This is the pressure tube of a hand-pumped ram with a 460 mm stroke. Heights are from the floor of the valve base's socket.

- Socket: 47 mm bore up to 6.5 mm, with an O-ring in its wall between 1 and 5 mm; M50 x 1.5 thread from 9.5 to 18 mm, where the base ends.
- Top nut: M50 x 1.5 thread from 493 to 505 mm. Its inner floor, at 509 mm, stops the piston.
- Piston: for a 42 mm bore. Its O-ring runs between 8 and 474 mm.
- A reservoir of 70 mm bore surrounds the tube up to 493 mm. The space above the piston must breathe into it.
- Pressure: 37 MPa at rated load, 42 MPa when the relief valve opens. At full stroke without load, the piston then pushes on the nut with 58 kN. The tube must also hold 51 MPa, the ram's own 8 ton rating.
- Mineral oil; 2,000 a year.

Honing a long bore is specialist work, so the tube is bought honed to 42 H8 in C45, 52 mm outside. Only its ends are turned. The 5 mm wall carries 200 MPa at the bore at 42 MPa, and 242 MPa at 51 MPa.

The tube is 507 mm long. It bottoms on the socket's floor and stays 2 mm clear of the nut's floor, so the nut alone stops the piston. A 46.9 mm pilot, 7 mm long and chamfered, slides into the O-ring as the thread draws the tube down.

Apart from the pilot, which the socket surrounds, the thread reliefs are the thin places, 47.8 mm outside. In tension they carry 58,000 / 409 = 142 MPa, and 71,000 / 409 = 173 MPa if the piston is on the nut at 51 MPa. A long tube that thin would see 326 MPa from the pressure, and 396 MPa at 51 MPa, while normalised C45 yields at about 340 MPa; the relief is 3 mm long between thicker walls, so it sees less, which a pressure test at 51 MPa must confirm.

A 4 mm breather hole at 485 mm lies beyond the seal's travel. Both mouths of the bore are tapered, but the piston goes in at the foot: from the top, its seal would cross the breather hole, whose edge can cut it.

The model, in CadQuery:

```python
"""Cylinder."""

import cadquery as cq

PLATE = 8
BORE = 42
RAM_PLATE_Z = 25
BODY_Z = RAM_PLATE_Z + PLATE
SHOULDER, SPIGOT_TOP, FLOOR = 44, 54, 36        # heights in the valve base
TANK_LEN = 508
CYLINDER_D, CYLINDER_THREAD, CYLINDER_NECK, LEAD_IN = 52, 50, 18, 0.7
RELIEF_W = 3
RELIEF_DEEP = 1.1
PILOT_D = 46.9
PILOT_LEN = 7
FOOT_NECK = SPIGOT_TOP - FLOOR + RELIEF_W
SOCKET_DEEP = 16                                # threaded socket of the top nut
NUT_SKIRT = 23
NUT_Z = BODY_Z + SHOULDER + TANK_LEN - NUT_SKIRT
CYLINDER_Z = BODY_Z + FLOOR
CYLINDER_LEN = NUT_Z + SOCKET_DEEP - 2 - CYLINDER_Z
BREATHER_AT = CYLINDER_LEN - 22                 # beyond the seal's travel; the top nut stops the piston, and the overload valve opens
PORT_D = 4


def threaded_neck(d, length, relief=RELIEF_W, deep=RELIEF_DEEP):
    """Profile points of a male thread from its chamfered tip at z = 0 to the relief at its shoulder."""
    return [(d / 2 - deep, 0), (d / 2, deep), (d / 2, length - relief), (d / 2 - deep, length - relief), (d / 2 - deep, length)]


mouth = [(BORE / 2, 2), (BORE / 2 + LEAD_IN, 0)]
foot = [*mouth, (PILOT_D / 2 - 0.5, 0), (PILOT_D / 2, 1), (PILOT_D / 2, PILOT_LEN),
        *[(r, PILOT_LEN + z) for r, z in threaded_neck(CYLINDER_THREAD, FOOT_NECK - PILOT_LEN)], (CYLINDER_D / 2, FOOT_NECK)]
top = [*mouth, *threaded_neck(CYLINDER_THREAD, CYLINDER_NECK), (CYLINDER_D / 2, CYLINDER_NECK)]

body = (
    cq.Workplane("XZ")
    .polyline(foot + [(r, CYLINDER_LEN - z) for r, z in reversed(top)])
    .close()
    .revolve(360, (0, 0), (0, 1))
)

# breather, through the +Y wall only
breather = cq.Workplane("XZ", origin=(0, 0, BREATHER_AT)).circle(PORT_D / 2).extrude(-CYLINDER_D)

result = body.cut(breather)
```
